A servo motor hangs under the neck flange of a robot's pedestal, and four of these hold its plate at the right distance. Take the flange's underside as zero. The belt's middle runs 75 mm below it. The motor's pulley sits 39 mm above the motor's mounting face, and the 12 mm motor plate lies on that face. The flange has M10 threads; the plate has slots 11 mm wide and 17 mm long, for tensioning the belt. From the motor's axis, with x toward the turning axis, the places are (-8, ±88) and (30, ±98). A reducer's rim passes 19.5 mm from the nearest two centres. The belt pulls with up to 2 kN. 480 a year.

The length follows from the belt: 75 + 39 - 12 = 102 mm. All four must match, or the motor leans and the belt walks off, so both ends are faced, and the four of a set to one length within 0.05 mm. The two pairs stand only 38 mm apart along x, so that much leans the motor by 0.08°; an ordinary ±0.3 mm could lean it by 0.9°.

An M10 screw passes through an 11 mm bore and clamps flange, post and plate together. I take 25 mm bright C45 bar, which leaves 7 mm to the reducer's rim. The joint must not open under the belt. Each post sees 2,000 / 4 × 75 mm = 37.5 N m at the flange. With about 27 kN of screw tension on a face 24 mm across, the joint stays shut up to roughly 100 N m.

Both outer edges have a 0.5 mm chamfer, so that no burr there holds the faces apart. A burr on the bore's two mouths would bear on the flange just the same, so they are broken by 0.3 mm. Facing, drilling from both ends and breaking the edges is all the work there is.

CAD program (FreeCAD, mm):

```python
"""Waist post. z = 0 is the end against the flange, and z runs down from there."""

import FreeCAD as App
import Part
from FreeCAD import Vector

CLEAR = {3: 3.4, 4: 4.5, 5: 5.5, 6: 6.6, 8: 9, 10: 11, 12: 13.5, 16: 17.5, 20: 22}
WAIST_POST = 102
POST_D = 25


def circles(shape, diameter):
    return [e for e in shape.Edges
            if isinstance(e.Curve, Part.Circle) and abs(e.Curve.Radius - diameter / 2) < 1e-4]


length = WAIST_POST

spacer = Part.makeCylinder(POST_D / 2, length)
spacer = spacer.makeChamfer(0.5, circles(spacer, POST_D))
spacer = spacer.cut(Part.makeCylinder(CLEAR[10] / 2, length + 2, Vector(0, 0, -1)))
spacer = spacer.makeChamfer(0.3, circles(spacer, CLEAR[10]))  # the bore's mouths: a burr there would bear on the flange

result = spacer
Part.show(result)
```
